Job: roof of a ventilated transformer case, keeping rain off the air outlets at front and rear.

- The case's side walls are 521 mm apart over their outer faces and 412 mm deep. Their tops are 770 mm above the floor.
- Each wall has two M6 threads, 152 mm either side of its middle and 10 mm below its top.
- The outlets lie in sloping panels. Their lowest openings are 693 mm high and 21 mm behind the case's front and rear planes; the slopes end 764.5 mm high. The openings reach 240 mm to either side of the case's middle; beside them stand the walls' front and rear flanges, turned 20.5 mm inward.
- Rain slants up to 60 degrees from the vertical, as IP23 demands.
- A lifting plate 50 mm wide stands upright at each side, its inner face 263 mm from the case's middle. Under slanted slings each plate leans inward with about 2.1 kN.
- Depth at most 600 mm. No sealing work at assembly. 1,000 a year.

A shallow tray does this: 1.5 mm DC01, laser-cut, four edges folded down, powder-coated. It measures 525 x 527 mm and is 46 mm high.

The 527 mm depth overhangs the case by 57.5 mm at front and rear. From the lip's lower edge to the lowest opening is about 79 mm inward and 34 mm down, so rain from straight ahead is kept off up to 66 degrees. Rain that slants in past a side edge, just ahead of the case, has only about 62 mm to go and is kept off up to 61 degrees. This rain sets the height of the edges: at 26 mm the drop would be 54 mm, and it would get in from 49 degrees, 11 short of the 60. The 46 mm edges still leave the air about 80 mm between lip and slope. Across the width the tray leaves 0.5 mm a side for the coat and the scatter of the bends, and its outer faces stay 0.5 mm inside the lifting plates.

The corners aren't welded. The front and rear edges lap the side edges with a 0.5 mm gap and a small notch at the bend. These corners lie well outside the case, so a leak drips clear of it. Four 8 mm holes take the M6 screws with play.

The sheet is thin for a 2.1 kN thrust across it; a lifting test must show that it doesn't bow.

CAD program (CadQuery, mm):

```python
"""Lid, drawn upside down: z runs downward from the top's outer face, which lies 773 mm above the floor."""

import cadquery as cq

SHEET = 1.5
RELIEF, CORNER_GAP = 2 * SHEET, 0.5  # the lid's corners keep a notch and a gap, not closed
CLEAR = {6: 8, 8: 9, 10: 11}  # clearance holes by thread; those of the case screws take up the lid's play
CASE_W = 521
LID_D = 527
LID_H = 46  # keeps rain that slants up to 60 degrees off the air outlets
LID_PLAY = 0.5  # for the powder coat and the bends' scatter; the sides' free tops spring out to the screws
LID_W = CASE_W + 2 * (LID_PLAY + SHEET)
LID_SCREW_Y, LID_SCREW_DROP = 152, 13


def channel(width, length, height):
    """Sheet channel along y with these outside sizes, its back on the XY plane."""
    inside = (
        cq.Workplane("XY", origin=(0, 0, SHEET))
        .box(width - 2 * SHEET, length, height, centered=(True, True, False))
        .edges("|Y and <Z")
        .fillet(SHEET)
    )
    return (
        cq.Workplane("XY")
        .box(width, length, height, centered=(True, True, False))
        .edges("|Y and <Z")
        .fillet(2 * SHEET)
        .cut(inside)
    )


def tray(width, depth, height):
    """Sheet with four edges turned up."""
    sides = channel(width, depth - 2 * RELIEF, height)
    ends = channel(depth, width - 2 * RELIEF, height).rotate((0, 0, 0), (0, 0, 1), 90)
    return sides.union(ends)


# the front and rear edges lap the corners
walls = (
    cq.Workplane("XY", origin=(0, 0, RELIEF))
    .rarray(1, LID_D - SHEET, 1, 2)
    .rect(LID_W, SHEET)
    .rarray(LID_W - SHEET, 1, 2, 1)
    .rect(SHEET, LID_D - 2 * (SHEET + CORNER_GAP))
    .extrude(LID_H - RELIEF)
)

screw_holes = (
    cq.Workplane("YZ", origin=(0, 0, LID_SCREW_DROP))
    .rarray(2 * LID_SCREW_Y, 1, 2, 1)
    .circle(CLEAR[6] / 2)
    .extrude(LID_W, both=True)
)

result = tray(LID_W, LID_D, LID_H).union(walls).cut(screw_holes)
```
